This is the outer part of a powered index finger, 300 a year: with a 1 mm silicone cover over it, it must reach 36 mm from the middle joint's axis (35 mm bare), look like a slightly bent fingertip, and earth a conductive pad 7 mm across that lies 29.4 mm from the axis on the palm side. From the same axis, it swings 90° round a head with 5.8 mm radius lugs that reach 5.3 mm to either side, shares the head's 2.5 mm pin, and encloses a metal core that spans from 0.6 mm on one side of the middle to 2.8 mm on the other and runs 20.4 mm out, with a 2.2 mm spring beside it. The core has M1.6 threads 8.8 and 12.4 mm out and 1.8 mm palmward, and a cord adjuster that must be reached from the back; the tip is pressed with up to 17 N and pinched sideways with 20 N.

The outside is a free-form fingertip and the inside a set of pockets, at 300 a year. Sintered PA12 makes both without a tool. Silver paint makes the surface conductive, and the pad lies on a flat that is painted too. The paint must also run into the seats of the two screws, which carry the earth on to the metal core.

Two round cheeks, up to 1.4 mm thick, pass outside the head's lugs with 0.3 mm of room. The joint pin goes through both, so it carries the cheeks and locates the tip. The two countersunk screws draw the core against one wall and keep the tip from turning on the pin. Their holes are 2.0 mm, which frees the shanks, but the heads still centre themselves in their cones. So that they don't fight the pin, they are tightened only once it is in.

The pocket is 5.8 mm wide, for core and spring together, and open to the back, with a wider place where tweezers reach the adjuster. Beyond the core the tip is solid, where it is pressed and pinched. The hollow for the head is cut past 90°, so that the tip doesn't end the stroke. A shallow ring on each cheek, a seam and a small window complete the sides.

The part in build123d (millimetres):

```python
"""Index tip. The middle and end segments in one, with the end joint fixed."""

import math
from functools import cache
from build123d import *

FINGERS = {"index": (-20.3, 221, -6.5, 42, 36),
           "middle": (-3.3, 225.5, -3, 43, 37),
           "ring": (15.2, 219, 3.5, 42, 32),
           "little": (32.2, 215.5, 6, 40, 30)}
PRESS = 0.02
SLIDE = 0.2
PRINTED = 0.3
CLEAR = {1.6: 1.8, 2: 2.2, 2.5: 2.7, 3: 3.2, 4: 4.3}
FLAT_HEAD, SINK = {1.6: 3, 2: 3.8, 2.5: 4.7}, {1.6: 3.6, 2: 4.4, 2.5: 5.5}  # countersunk six-lobe screws, ISO 14581: the head's rim, and its full cone, to which the seat is sunk
SEAM = 29
JOINT_Y = 9.3
JOINT_R = 5.8
JOINT_GAP = (-3, 3)
CHEEK_R = 4.6
CHEEK_IN = 5.6
CHEEK_RING = (5, 6.4, 6.6)
PIVOT_D = 2.5
CORE_X = (-0.6, 2.8)
CORE_R = 3.2
CORE_BLADE = -0.4
CORE_END = 20.4
ADJUSTER_SEAT = 12
TIP_SCREWS, TIP_SCREW_X = [(-1.8, 8.8), (-1.8, 12.4)], 5
TIP_SCREW_HOLE = 2  # ISO 273 coarse, for the joint pin locates the shell
TIP_SEAM, TIP_SEAM_W, TIP_SEAM_DEPTH, CHEEK_WINDOW, CHEEK_WINDOW_D = 6.6, 0.4, 0.25, (-2.7, 3.6), 1.8
COVER_T = 1
COVER_START = 8.5
PAD_Y = 0.6
CUT, KEEP = Mode.SUBTRACT, Mode.INTERSECT


def both(width, middle=0):
    return middle - width / 2, middle + width / 2


def polar(radius, degrees):
    return radius * math.cos(math.radians(degrees)), radius * math.sin(math.radians(degrees))


def outline(corners):
    """A flat face through corners (u, v), or (u, v, radius) where one is rounded."""
    face = Face(Wire.make_polygon([c[:2] for c in corners]))
    for u, v, radius in (c for c in corners if len(c) == 3):
        face = face.fillet_2d(radius, [face.vertices().sort_by_distance((u, v, 0))[0]])
    return face if face.normal_at().Z > 0 else -face


def panel(u, v, radius=0):
    """A rectangle between two spans, with round corners."""
    return outline([(a, b, radius)[:3 if radius else 2] for a, b in ((u[0], v[0]), (u[1], v[0]), (u[1], v[1]), (u[0], v[1]))])


def prism(face, plane, span, mode=Mode.ADD):
    """Extrudes a flat face on a plane, between two distances along the plane's normal."""
    return extrude(plane.offset(span[0]) * face, span[1] - span[0], dir=plane.z_dir, mode=mode)


def slab(x, y, z, mode=Mode.ADD, radius=0):
    return prism(panel(x, y, radius), Plane.XY, z, mode)


def rod(d, plane, at, span, mode=Mode.ADD):
    """A round boss or hole, square to a plane."""
    return prism(Pos(at) * Face(Wire.make_circle(d / 2)), plane, span, mode)


def turned(profile, plane=Plane.XY, mode=Mode.ADD):
    """Revolves (radius, height) corners about a plane's normal."""
    return revolve(plane * (Plane.XZ * outline(profile)), Axis(plane.origin, plane.z_dir), mode=mode)


def countersink(size, plane, depth, above=0.01, rim=None, hole=None):
    """The hole for a countersunk screw whose head lies flush with the plane. A printed seat is no wider than its rim."""
    cone, clear = SINK[size] / 2, (hole or CLEAR[size]) / 2
    mouth = rim / 2 if rim else cone
    turned([(0, above), (mouth, above), (mouth, mouth - cone), (clear, clear - cone), (clear, -depth), (0, -depth)], plane, CUT)


def row_at(rows, place, marks):
    """The row at a place along marks, on curves that pass through the given rows and never overshoot them."""
    k = max(i for i in range(len(rows) - 1) if i == 0 or marks[i] <= place)
    rate = lambda i: [(b - a) / (marks[i + 1] - marks[i]) for a, b in zip(rows[i], rows[i + 1])]
    slope = lambda i: [2 * p * q / (p + q) if p * q > 0 else 0 for p, q in zip(rate(max(i - 1, 0)), rate(min(i, len(rows) - 2)))]
    h = marks[k + 1] - marks[k]
    t = (place - marks[k]) / h
    return [(1 + 2 * t) * (1 - t) ** 2 * a + t * (1 - t) ** 2 * h * p + t * t * (3 - 2 * t) * b + t * t * (t - 1) * h * q
            for a, b, p, q in zip(rows[k], rows[k + 1], slope(k), slope(k + 1))]


def stations(rows):
    marks = [0]
    for a, b in zip(rows, rows[1:]):
        marks.append(marks[-1] + math.hypot(b[0] - a[0], max(abs(v - u) for u, v in zip(a[1:5], b[1:5])) / 2))
    return marks


def inset(rows, wall):
    """The rows of the surface that lies a wall further in; the last row is a closed end."""
    out = []
    for k, (z, *edges, palm, back) in enumerate(rows):
        a, b = rows[max(k - 1, 0)], rows[min(k + 1, len(rows) - 1)]
        leans = [math.atan2(way * (b[i] - a[i]), b[0] - a[0]) for i, way in ((1, 1), (2, -1), (3, 1), (4, -1))]
        drop = wall if k == len(rows) - 1 else wall * max(min(math.sin(v) for v in leans), 0)
        out.append((z - drop, *(e + way * (wall - drop * math.sin(v)) / math.cos(v) for e, way, v in zip(edges, (1, -1, 1, -1), leans)), palm, back))
    return out


def ring(z, x0, x1, y0, y1, palm, back, count=32):
    """One section. Fullness 2 is an ellipse, 6 nearly square."""
    points = []
    for k in range(count):
        c, s = polar(1, 90 + 360 * k / count)
        n = back if s > 0 else palm
        r = (abs(c) ** n + abs(s) ** n) ** (-1 / n)
        points.append(((x0 + x1 + (x1 - x0) * r * c) / 2, (y0 + y1 + (y1 - y0) * r * s) / 2, z))
    return Wire([Edge.make_spline(points, periodic=True, parameters=list(range(count + 1)))])


def body(rows, count=24):
    marks = stations(rows)
    return Solid.make_loft([ring(*row_at(rows, marks[-1] * k / count, marks)) for k in range(count + 1)])


def finger_rows(first, second):
    """The outside of the bare finger, which is the inside of its cover."""
    end = first + second - COVER_T
    rows = [(COVER_START - 2, 6, 3.4, 18, 2.8, 2.25), (23, 6, 3.4, 18, 2.8, 2.25), (SEAM, 6.7, 2.9, 18.7, 2.8, 2.35), (first - 5, 6.9, 2.9, 18.6, 3.1, 2.6),
            (first, 7, 3.1, 17.4, 3.6, 2.9), (first + 5, 6.8, 3.6, 15.6, 3.4, 3), (first + 11, 5.8, 3.9, 14.2, 2.9, 2.8),
            (end - 14.5, 5.4, 2.9, 13.4, 2.7, 2.6), (end - 9.5, 5.2, -0.8, 11.2, 2.6, 2.4), (end - 5, 5, -2.4, 8.6, 2.5, 2.3),
            (end - 1.6, 3.7, -1.6, 5.8, 2.3, 2.2), (end, 1.4, 0.6, 3.4, 2, 2)]
    return [(z, -half, half, *rest) for z, half, *rest in rows]


@cache
def finger_body(first, second, wall):
    """The bare finger, less a wall all round, with the flat of its pad."""
    rows = finger_rows(first, second)
    with BuildPart() as finger:
        add(body(inset(rows, wall) if wall else rows, 34))
        slab(both(20), (-10, PAD_Y + COVER_T + wall), (first + 10, first + second + 5), CUT)
    return finger.part


def tip_seam(first, second):
    """The line over the tip's back and sides, between its cheeks and its screws."""
    with BuildPart() as seam:
        slab(both(20), (CHEEK_WINDOW[0], 15), both(TIP_SEAM_W, TIP_SEAM))
        add(Pos(0, -JOINT_Y, -first) * finger_body(first, second, TIP_SEAM_DEPTH), mode=CUT)
    return seam.part


finger = "index"

first, second = FINGERS[finger][3:5]
with BuildPart() as shell:
    add(Pos(0, -JOINT_Y, -first) * finger_body(first, second, -PRESS))  # stretches its cover
    with BuildSketch(Plane.YZ):
        Polygon((-CHEEK_R, 0), (CHEEK_R, 0), (CHEEK_R, 5), (12, 5), (12, 50), (-15, 50), (-15, 9), (-CHEEK_R, 9), align=None)
        Circle(CHEEK_R)
    extrude(amount=10, both=True, mode=KEEP)
    with BuildSketch(Plane.YZ):  # room for the head through 100 degrees, so that the tip doesn't end the stroke of 90
        Circle(JOINT_R + 0.3)
        add(panel((-10, 0), (0, JOINT_R + 0.3)))
        add(outline([(-10, 0), (-3, 0), (-3, 7), (-CHEEK_R, 9), (-10, 9)]))
    extrude(amount=CHEEK_IN, both=True, mode=CUT)
    slab((JOINT_GAP[0], CORE_X[1]), (-CORE_R - PRINTED, 10), (0, CORE_END + PRINTED), CUT)  # the screws draw the core against one side
    slab((0, CORE_X[1] + 0.6), (CORE_BLADE, 10), (ADJUSTER_SEAT, CORE_END - 2), CUT)  # tweezers reach the adjuster from the back
    rod(PIVOT_D, Plane.YZ, (0, 0), both(20), CUT)  # drilled to size: the joint pin carries the cheeks too
    inner, outer, floor = CHEEK_RING
    for side in (1, -1):
        turned([(inner / 2, floor), (outer / 2, floor), (outer / 2, 10), (inner / 2, 10)], Plane((0, 0, 0), z_dir=(side, 0, 0)), CUT)
    rod(CHEEK_WINDOW_D, Plane.YZ, CHEEK_WINDOW, (0, 10), CUT)  # a peephole in the cheek beside the screws
    add(tip_seam(first, second), mode=CUT)
    for y, z in TIP_SCREWS:
        countersink(1.6, Plane((TIP_SCREW_X, y, z), z_dir=(1, 0, 0)), TIP_SCREW_X, 3, FLAT_HEAD[1.6] + SLIDE, TIP_SCREW_HOLE)

result = shell.part
```
